The rear cover of a servo motor closes on the housing with four M3 screws, and this part keeps water out of that joint (IP67, oil mist, warm metal). 20,000 a year.

Datum: the motor's axis, seen from the shaft end, x right, y up.
- The cover has a rebate 1.2 mm deep and 28.6 mm in radius. It surrounds a housing pilot of 50.1 mm diameter.
- The rebate runs out through both side walls: on the left from y = −13.7 to 22.5, on the right from −22.5 to 13.7.
- The cover's sides are at ±29.7 mm; its corner reliefs begin 19.7 mm from the centre planes.
- Screw holes of 3.4 mm stand at (26.7, 16.3) and at each quarter turn from there.
- Screw recesses in the housing's face reach in to a radius of 27.7 mm.
- Cover and housing must meet metal to metal.

The metal faces set the gap at 1.2 mm, so thickness alone decides the squeeze. NBR sheet of 1.5 mm gives 0.3 mm, or 20%.

Rubber needs room to spread. The ring runs from 25.7 to 28 mm in radius and fills (28² − 25.7²) × 1.5 / ((28.6² − 25.05²) × 1.2) = 81% of the space round the pilot. Where the screw recesses bite in, 2 mm of sealing width is left.

Two wings fill the side openings and stop the ring from turning in the rebate. They end at 29 mm, 0.7 mm inside the cover's sides, and stay 1.1 mm clear of the nearest screw holes. The corners follow the reliefs.

The part is flat and of one thickness, so a steel-rule die cuts it from sheet in one stroke, without a mould.

The model, in CadQuery:

```python
"""Cover gasket."""

import cadquery as cq

SIZE = 60
HALF = SIZE / 2
RELIEF_AT, RELIEF_R = 20, 4.75  # corner reliefs, for the M5 socket heads and their key
SLOT_FROM = -13.7
SLOT_TO = 22.5
GASKET_T, GASKET_INSET, GASKET_R = 1.5, 1, (25.7, 28)  # it fills 81% of its room


def body_section(inset, edge_r):
    """The square with its four reliefs, drawn in by inset."""
    half = HALF - inset
    side = 2 * (HALF - RELIEF_AT + inset)
    reliefs = (
        cq.Workplane("XY")
        .rarray(2 * HALF, 2 * HALF, 2, 2)
        .rect(side, side)
        .extrude(-GASKET_T)
        .edges("|Z")
        .fillet(RELIEF_R + inset)
    )
    return (
        cq.Workplane("XY")
        .rect(2 * half, 2 * half)
        .extrude(-GASKET_T)
        .cut(reliefs)
        .edges("|Z")
        .filter(lambda e: abs(max(abs(e.Center().x), abs(e.Center().y)) - half) < 1e-6)
        .fillet(edge_r)
    )


def gasket_field(radius):
    """Where the cover's gasket lies: a ring, and a wing out to each side."""
    x, y = HALF - 3, (SLOT_FROM + SLOT_TO) / 2
    wings = (
        cq.Workplane("XY")
        .pushPoints([(-x, y), (x, -y)])
        .rect(22, SLOT_TO - SLOT_FROM - 0.4)
        .extrude(-GASKET_T)
    )
    return cq.Workplane("XY").circle(radius).extrude(-GASKET_T).union(wings)


opening = cq.Workplane("XY").circle(GASKET_R[0]).extrude(-GASKET_T)

result = (
    gasket_field(GASKET_R[1])
    .intersect(body_section(GASKET_INSET, 1))
    .cut(opening)
)
```
